The right door of a toy sports car: a child opens it by hand, and it shuts by itself. It also hides the links behind it.

- Datum: the upright hinge axis at the door's rear edge; heights are above the road.
- Hinge: two fixed knuckles of 3.6 mm radius, at heights 29.5 to 33.7 and 41.6 to 45.6 mm. They hold a 2 mm steel pin that runs from 25 to 51 mm.
- Spring: a coil round the pin, 4.5 mm across and 4.2 mm high, between the knuckles. One leg pushes the door with 4 N mm, rising to 12.
- Stop when shut: the flat head of a steel pin, 5.4 mm across, 38.8 mm ahead, 10.8 mm inboard and 19.4 mm up.
- Swing: 103°. Nothing may reach more than 77 mm from the axis, or it hits the nose.
- Looks: a visible, coloured body panel.
- 60,000 a year.

The swing past the nose sets the length: the front corner lies 76.3 mm from the hinge axis, inside the 77 mm allowed.

The door is a shell of blue ABS, so the moulding needs no paint for its main colour. Its skin is about 2.1 mm thick with a 1.6 mm rim turned inwards for stiffness. That leaves enough behind the scoop, which is sunk 0.7 mm, and the shoulder, set back 0.4 mm.

At the rear the skin swells into a hinge barrel of 3.6 mm radius, from 25 to 52 mm high. Notches take the two fixed knuckles with 0.3 mm of play, and the 2.2 mm hole turns freely on the pin. Between the notches the barrel is hollowed for the coil, and a small finger takes the spring's leg.

A hollow 5 mm post inside reaches to the steel pin's head and stops the door there, so the thin rim doesn't take the slam.

The part in CadQuery (millimetres):

```python
"""Door right.

x runs rearwards from the front axle, y is the height above the road with its sign reversed, and z runs outwards from the
car's middle. The hinge axis lies along y, at x = 121 and z = 67.2.
"""

from math import acos, atan2, cos, degrees, dist, radians, sin, tan
import cadquery as cq

WALL = 1.6
SLIM = 0.6
PLAY = 0.3  # between moving mouldings
PIN_HEAD_T = 1.2
PIN_GAP = 0.2
DOWEL_FREE = 2.2
REAR_R = 36
AXLE = (170, REAR_R)
PITCH = 18  # the body's rise, about the rear axle
NOSE_LOWER = (38, 32)
ROCKER_L = 46
LINK_T = 4
ROCKER_Y = 51


def toward(p, length, angle):
    return p[0] + length * cos(radians(angle)), p[1] + length * sin(radians(angle))


def bearing(a, b):
    return degrees(atan2(b[1] - a[1], b[0] - a[0]))


def turned(p, centre, angle):
    return toward(centre, dist(p, centre), bearing(centre, p) + angle)


def meet(a, ra, b, rb, side):
    """The point ra from a and rb from b, left (1) or right (-1) of the line from a to b."""
    d = dist(a, b)
    return toward(a, ra, bearing(a, b) + side * degrees(acos((ra * ra + d * d - rb * rb) / (2 * ra * d))))


LOWER = turned(NOSE_LOWER, AXLE, PITCH)
ROCKER_PIVOT = meet(NOSE_LOWER, ROCKER_L, LOWER, ROCKER_L, 1)


def outline(points, grow):
    """The corners, given anticlockwise, moved outwards by grow."""
    corners = []
    for a, b, c in zip([points[-1], *points], points, [*points[1:], points[0]]):
        bend = (bearing(b, c) - bearing(a, b) + 180) % 360 - 180
        corners.append(toward(b, grow / cos(radians(bend / 2)), bearing(a, b) + bend / 2 - 90))
    return corners


def prism(points, z0, z1, draft):
    """The outline through these corners, drawn from z0 to z1 and narrowing on the way."""
    solid = cq.Workplane("XY").polyline(points).close().extrude(abs(z1 - z0), taper=draft)
    if z1 < z0:
        solid = solid.mirror("XY")
    return solid.translate((0, 0, z0))


def block(x0, x1, y0, y1, z0, z1, draft=SLIM):
    return prism([(x0, y0), (x1, y0), (x1, y1), (x0, y1)], z0, z1, draft)


def waisted(x0, x1, y0, y1, z0, z1, level, draft=SLIM):
    """A block from z0 to z1 that is drawn both ways from level."""
    return block(x0, x1, y0, y1, level, z0, draft).union(block(x0, x1, y0, y1, level, z1, draft))


def post(at, z0, z1, d, draft=SLIM):
    """A round post or hole from z0 to z1, where it measures d."""
    high = abs(z1 - z0)
    return cq.Workplane(
        obj=cq.Solid.makeCone(
            d / 2 + high * tan(radians(draft)), d / 2, high, cq.Vector(at[0], at[1], z0), cq.Vector(0, 0, z1 - z0)
        )
    )


DOOR_Y = 61
DOOR = [(47, 13), (45, 33), (62, 44), (79, 54), (97, 62), (114.5, 68.5), (119.3, 52), (119.5, 13)]
DOOR_LINES = ((40, (6, 12, 20, 26, 36)), (76, (6, 16, 28, 40, 58)), (106, (6, 18, 32, 49, 72)), (136, (6, 19, 34, 54, 80)))  # x, heights
DOOR_CROWN = (62.6, 64.2, 66, 66, 62.6)  # z at those heights
SCOOP = [(50, 10), (50, 14.5), (74, 22), (102, 27.5), (115, 26.5), (116, 10)]
DOOR_CREASE = ((40, 25.6), (80, 44.3), (122, 53.6))  # an arc, above which the door's shoulder is set back
HINGE = (121, 67.2)
HINGE_R = 3.6
HINGE_SPAN = (25, 52)
HINGE_LUGS, NOTCH_X, BLEND_X = ((29.5, 33.7), (41.6, 45.6)), 114, 105  # the two fixed knuckles; where their notches and the barrel's blend begin
SPRING_ROOM = (35.4, 39.9)  # in the door's middle knuckle
DOOR_SPRING = dict(wire=0.45, radius=2, legs=(8.5, 5.2), turns=7.5, pitch=0.5, preload=-50)  # shuts the door with 4 N mm; 12 when it is wide open


def door_panel(inset):
    """The right door's outer face."""
    sections = []
    for x, heights in DOOR_LINES:
        row = [(-z, y - inset) for z, y in zip(heights, DOOR_CROWN)]
        section = (
            cq.Workplane("YZ", origin=(x, 0, 0))
            .spline(row, parameters=list(range(5)))
            .lineTo(-heights[-1], 56)
            .lineTo(-heights[0], 56)
            .close()
        )
        sections.append(section.val())
    return cq.Workplane(obj=cq.Solid.makeLoft(sections))


def on_door(points):
    return [(x, -z) for x, z in points]


def hinge_blend(inset=0.0):
    """The door's skin swells into the barrel of its hinge."""
    (x, y), r, inner = HINGE, HINGE_R - inset, HINGE[1] - HINGE_R - 6 * (inset > 0)
    start, top, back = (BLEND_X, 65.6 - 1.3 * inset), toward(HINGE, r, 112), (x, y - r) if not inset else (x + r, y)
    profile = (
        cq.Workplane("XZ", origin=(0, -20, 0))
        .moveTo(*back)
        .threePointArc(toward(HINGE, r, 45), top)
        .tangentArcPoint(start, relative=False)
        .lineTo(BLEND_X, inner)
    )
    if inset:
        profile = profile.lineTo(x + r, inner)
    return profile.close().extrude(36)


def hinge_band(z0, z1, x0=90, draft=SLIM):
    """A slice of the hinge between two heights."""
    return waisted(x0, 140, -z1, -z0, 54, 73, HINGE[1], draft)


def hinge_hole(d):
    z0, z1 = HINGE_SPAN[0] - 0.2, HINGE_SPAN[1] + 1
    return cq.Workplane("XZ", origin=(0, -z0, 0)).moveTo(*HINGE).circle(d / 2).extrude(z1 - z0)


def door_shoulder():
    a, mid, b = on_door(DOOR_CREASE)
    return (
        cq.Workplane("XY", origin=(0, 0, 60))
        .moveTo(*a)
        .threePointArc(mid, b)
        .lineTo(b[0], -75)
        .lineTo(a[0], -75)
        .close()
        .extrude(10)
    )


def door(finger):
    """A right door. finger: the heights of the finger on which its spring presses."""
    (x, y), (foot, top), leg = HINGE, HINGE_SPAN, DOOR_SPRING["radius"] + DOOR_SPRING["wire"] / 2
    pivot = on_door([ROCKER_PIVOT])[0]

    panel = (
        door_panel(0)
        .intersect(prism(on_door(DOOR), DOOR_Y, 70, 2))
        .cut(prism(on_door(SCOOP), 70, 60, 8).cut(door_panel(0.7)))
        .cut(door_shoulder().cut(door_panel(0.4)))
        .cut(door_panel(2.1).intersect(prism(outline(on_door(DOOR), -WALL), DOOR_Y - 1, 70, 2)))
        .cut(block(116, 122, -top + 1.6, -foot + 0.8, DOOR_Y - 1, y - HINGE_R + 0.1))
        .union(hinge_blend().intersect(hinge_band(foot, top)))
    )
    for z0, z1 in HINGE_LUGS:
        panel = panel.cut(hinge_band(z0 - PLAY, z1 + PLAY, NOTCH_X, -SLIM))

    return (
        panel.cut(hinge_blend(1.2).intersect(block(108, 130, -SPRING_ROOM[1], -SPRING_ROOM[0], 60, 71)))
        .cut(block(x, 130, -SPRING_ROOM[1] + 0.05, -SPRING_ROOM[0] - 0.05, 60, y))
        .cut(hinge_blend(1.2).intersect(block(108, x - 2.8, -top + 1.5, -HINGE_LUGS[1][1] - 1.8, 60, 71)))
        .union(block(x + leg, x + HINGE_R - 0.1, -finger[1], -finger[0], y + 0.4, y - 5.5, 0))
        .union(post(pivot, 63.4, ROCKER_Y + LINK_T + PIN_GAP + PIN_HEAD_T, 5))  # it shuts on the head of the steel pin behind it
        .cut(post(pivot, 55, 62.2, 2.4))
        .cut(hinge_hole(DOWEL_FREE))
    )


result = door((SPRING_ROOM[0] - 0.6, SPRING_ROOM[0] + 2))
```
